Design the end piece of a welding robot's arm: tools bolt to its face, and it encloses a 60 mm circuit board. Heights count from the last joint's seam. It stands on a base at 8 mm that has a 62 mm spigot, 2 mm high, and eight M3 threads on a 69.5 mm circle, the first at 22.5°. A clear light ring, 75.2 mm in bore and 81 mm outside, surrounds it from 8.4 to 13 mm, over a 0.5 mm rubber gasket squeezed to 0.4 mm on the base, lit by eight lamps inside at every 45° from 0°. One M12x1 socket at 0° and two M12x1 push buttons at 90° and 270° sit at 25 mm, seated 37.5 mm from the axis and reaching up to 12 mm inward. The tool face, at 44 mm, follows ISO 9409-1-50-4-M6 with a 63 mm pilot and a 31.5 mm recess. The joint's peak torque is 70 N m; dust and spatter surround it. 300 a year.

The part is round but for its holes, so I turn it from 6061-T6 bar in two chuckings, mill the rest and anodise it. A 62 mm hollow up to 32 mm takes the board and the backs of socket and buttons. That leaves 12 mm under the tool face, enough for M6 threads 8.5 mm deep that stay blind.

The body is 78 mm across, and its 8 mm wall carries the eight M3 screws and the M12 threads. Below 13 mm it steps in to a 75 mm neck for the light ring. Eight windows, 10 mm wide, pass the light through that neck between the screws. The screws start on a step at 37 mm. Flutes of 8 mm beside the pilot let heads and driver pass, and cut only 0.7 mm into it. At 3 kN each, the screws grip with 8 × 3000 × 0.15 × 0.035 = 126 N m, above the 70 asked.

The model, in CadQuery:

```python
"""Tool flange."""

import cadquery as cq
from math import cos, radians, sin, tan

FIT = 0.04  # play of a pilot or a bonded seat
LEAD_IN = 0.5
PITCH = {2: 0.4, 2.5: 0.45, 3: 0.5, 4: 0.7, 5: 0.8, 6: 1, 8: 1.25, 10: 1.5}
CLEAR = {2.5: 2.9, 3: 3.4, 4: 4.5, 5: 5.5, 6: 6.6, 8: 9, 10: 11}
FLANGE_L = 44
FLANGE_BASE_T = 8
LIGHT_H = 5
FLANGE_D = 78
FLANGE_STEP = 37
ISO_PILOT, ISO_RECESS, ISO_CIRCLE = 63, 31.5, 50
FLANGE_SCREWS, FLANGE_FLUTE, BUTTON_Z, BUTTON_SEAT = (8, 3, 30, 69.5), 8, 25, 37.5
FLANGE_NECK = 75
FLANGE_ROOM = 62
FLANGE_CEILING = 32


def polar(r, angle):
    return r * cos(radians(angle)), r * sin(radians(angle))


def circle_of(count, d, start=None):
    """Evenly spaced spots; they straddle the x axis unless a start angle is given."""
    return [polar(d / 2, (180 / count if start is None else start) + 360 * k / count) for k in range(count)]


def spots_of(screws):
    return circle_of(screws[0], screws[3])


def top(z):
    return cq.Workplane("XY", origin=(0, 0, z))


def side(r, angle=0, z=0):
    """A face that looks away from the z axis; its own x runs along that axis."""
    return cq.Workplane(cq.Plane(origin=(*polar(r, angle), z), xDir=(0, 0, 1), normal=(*polar(1, angle), 0)))


def turned(*corners):
    """A turned shape from (diameter, z) corners; a third number chamfers that corner."""
    ring, points = [cq.Vector(c[0] / 2, c[1], 0) for c in corners], []
    for k, (corner, here) in enumerate(zip(corners, ring)):
        neighbours = (ring[k - 1], ring[(k + 1) % len(ring)])
        points += [here + (n - here).normalized() * corner[2] for n in neighbours] if len(corner) > 2 else [here]
    return cq.Workplane("XZ").polyline([(p.x, p.y) for p in points]).close().revolve(360, (0, 0, 0), (0, 1, 0))


def hole_room(d, depth, kind="drill", sink=None, fine=None, tip=140):
    """The room of a hole below its face. kind: drill, tap, ream or flat; sink: a counterbore's diameter and depth."""
    core, core_depth = d, depth
    if kind == "tap":
        pitch = fine or PITCH[d]
        core, core_depth = d - pitch, depth + 1.7 * pitch
    elif kind == "ream":
        core, core_depth = d - 0.1, depth + 0.7
    point = 0 if kind == "flat" else core / 2 / tan(radians(tip / 2))  # tip is the drill's point angle
    mouth = [(sink[0], 0), (sink[0], -sink[1]), (d, -sink[1])] if sink else [(d, 0)]
    pilot = [(core, -depth), (core, -core_depth)] if core < d else []
    return turned((0, 0), *mouth, (d, -depth), *pilot, (0, -core_depth - point))


def drill(face, spots, room):
    """Like holes that start on one face."""
    shape = room.val()
    return face.pushPoints(spots).eachpoint(lambda loc: shape.moved(loc), True)


LIGHT_SLOT = 10  # windows behind the light ring, one for each lamp

neck_top = FLANGE_BASE_T + LIGHT_H
part = turned((FLANGE_ROOM, FLANGE_BASE_T, LEAD_IN), (FLANGE_NECK, FLANGE_BASE_T, 0.3), (FLANGE_NECK, neck_top), (FLANGE_D, neck_top), (FLANGE_D, FLANGE_STEP, LEAD_IN),
              (ISO_PILOT - FIT, FLANGE_STEP), (ISO_PILOT - FIT, FLANGE_L, LEAD_IN), (ISO_RECESS, FLANGE_L, LEAD_IN), (ISO_RECESS, FLANGE_L - 6), (0, FLANGE_L - 6),
              (0, FLANGE_CEILING), (FLANGE_ROOM, FLANGE_CEILING))
part = part.cut(
    top(FLANGE_BASE_T)
    .polarArray(FLANGE_SCREWS[3] / 2, 0, 360, FLANGE_SCREWS[0])
    .rect(12, LIGHT_SLOT)
    .extrude(LIGHT_H - 0.5)
)

# tool threads
part = part.cut(drill(top(FLANGE_L), circle_of(4, ISO_CIRCLE), hole_room(6, 8.5, "tap")))
# tool dowel
part = part.cut(drill(top(FLANGE_L), [polar(ISO_CIRCLE / 2, 90)], hole_room(6, 6, "ream")))
# flange screws
part = part.cut(drill(top(FLANGE_STEP), spots_of(FLANGE_SCREWS), hole_room(CLEAR[3], FLANGE_STEP - FLANGE_BASE_T + 0.5, sink=(6, 4))))
# flutes beside the screws
part = part.cut(drill(top(FLANGE_L), spots_of(FLANGE_SCREWS), hole_room(FLANGE_FLUTE, FLANGE_L - FLANGE_STEP, "flat")))
# ports
port = hole_room(12, 11, "tap", (15, FLANGE_D / 2 - BUTTON_SEAT), 1)
for angle in (0, 90, 270):
    part = part.cut(drill(side(FLANGE_D / 2, angle, BUTTON_Z), [(0, 0)], port))

result = part
```
